A wheel on a toddler's truck runs loose on its axle, and this end piece keeps it there. If it came off it would be a choking hazard. Measure outward from the plane where its inner face must stop.

- Axle: 5 mm steel wire, ending at 7 mm with a 0.5 mm chamfer. The last 6.5 mm is knurled to 5.25 mm, with a groove 4.2 mm across and 1 mm wide, centred 2.5 mm from the end.
- Wheel: 5.4 mm bore. The hollow round the axle is 14 mm across, and the wheel's outer face moves between 6 and 7 mm.
- The carton allows 13 mm outward.
- It must hold against a 90 N outward pull, and should match a wooden toy.
- The stop position must need no gauge at assembly.
- 120,000 a year.

Turned beech matches the toy and comes quickly off an automatic lathe from dowel rod, with its grain along the axis. The cap is 12 mm across, so it covers the wheel's bore and still clears the hollow's wall by about 1 mm. At 9 mm long it stands 2 to 3 mm proud of the wheel, and its crown is rounded to 2 mm for small hands.

The hole is 4.9 mm, tight on the wire and tighter on the knurl, with 3.5 mm of wood round it. It is 7 mm deep, so the axle's end meets the floor exactly when the inner face is in place, and the fitter just presses it home.

The press fit alone is not trusted with 90 N. Epoxy fills the knurl and sets in the groove as a locking ring. Over about 100 mm² the pull is only 0.9 MPa, to be confirmed on samples. A 6 mm countersunk mouth takes the spare glue.

The part in CadQuery (millimetres):

```python
"""Cap."""

import cadquery as cq

CAP_D, CAP_LONG, CAP_R = 12, 9, 2
CAP_HOLE_D, CAP_HOLE_DEEP, CAP_MOUTH_D = 4.9, 7, 6  # the countersunk mouth takes up spare glue

result = (
    cq.Workplane("XY")
    .circle(CAP_D / 2)
    .extrude(CAP_LONG)
    .faces(">Z")
    .edges()
    .fillet(CAP_R)
    .faces("<Z")
    .workplane(origin=(0, 0, 0))
    .cskHole(CAP_HOLE_D, CAP_MOUTH_D, 90, depth=CAP_HOLE_DEEP)
)
```
